Design a wiper that keeps dirt and scale in the fluid away from the packing of a valve spindle.

The spindle is 7.95 mm, ground, and slides 8 mm up and down. Your room is a 14 mm bore in a steel fitting. Its floor is a cone of 118° included angle that rises outward from an 8.5 mm hole round the spindle. Take the cone's edge at that hole as datum: the flat underside of the packing stands 10 mm above it and presses down with 320 N from a spring, less what the fluid's pressure lifts.

The fluid is water, steam or light oil at -5 to 160 °C, up to 16 bar. The wiper is dropped in from above before the spindle goes through, and has to keep its grip on the spindle as it wears. We use 5,000 a year.

PTFE suits all the fluids and the heat, and runs on steel without grease. It cannot be injection moulded like ordinary plastics, so this plain section is turned from rod.

The wiping lip is at the bottom, 1.5 mm long, with a 7.87 mm bore, 0.08 mm tight on the spindle. Above it the bore opens to 8.1 mm, so as fitted only the lip rubs.

The underside has the same 118° cone as the floor. The 320 N from above pushes the wiper down that cone, which closes the lip inward and takes up wear. Over the ring's section of about 101 mm² the load is 3.2 MPa. Fluid at 16 bar lifts the packing with about 167 N, over the 104 mm² between spindle and bore, so about 153 N then stay on the cone.

The outside is 13.95 mm, free to slide down in the 14 mm bore when cold, and the flat top at 10 mm carries the packing. PTFE outgrows steel by about 0.11 mm per metre and degree, so the ring fills the bore from about 50 °C, and at 160 °C it would be 0.16 mm too big for it. The lip's bore alone would by then have grown by 0.12 mm, more than its 0.08 mm of grip, but the wall squeezes the ring inward by more than that, so the lip stays tight. The bore above the lip can then close on the spindle too, which adds some drag.

The model, in build123d:

```python
"""Wiper."""

from math import radians, tan
from build123d import *

EDGE = 0.5
ROD_PLAY = 0.05
ROD_HOLE = 8.5
PACKING_D = 14
WIPER_H = 10
WIPER_CONE = 118
WIPER_BORE = 8.1
WIPER_LIP = 7.87
WIPER_LIP_H = 1.5


def section(*corners):
    """An upright sketch through corners (r, z), or (r, z, fillet radius)."""
    with BuildSketch(Plane.XZ) as sketch:
        with BuildLine():
            Polyline([c[:2] for c in corners], close=True)
        make_face()
        for r, z, radius in (c for c in corners if len(c) == 3):
            fillet(sketch.vertices().sort_by_distance((r, z, 0))[0], radius)
    return sketch.sketch


def wiper_cone(d, floor=0):
    """A corner on the cone by which the packing spring closes the wiper's lip on the spindle."""
    return d / 2, floor + (d - ROD_HOLE) / 2 / tan(radians(WIPER_CONE / 2))


WIPER_OUTSIDE = [wiper_cone(ROD_HOLE), wiper_cone(PACKING_D - ROD_PLAY), ((PACKING_D - ROD_PLAY) / 2, WIPER_H)]
WIPER_INSIDE = [(WIPER_BORE / 2, WIPER_H), (WIPER_BORE / 2, WIPER_LIP_H + EDGE), (WIPER_LIP / 2, WIPER_LIP_H), (WIPER_LIP / 2, 0)]

with BuildPart() as wiper:
    revolve(section(*WIPER_OUTSIDE, *WIPER_INSIDE), Axis.Z)

result = wiper.part
```
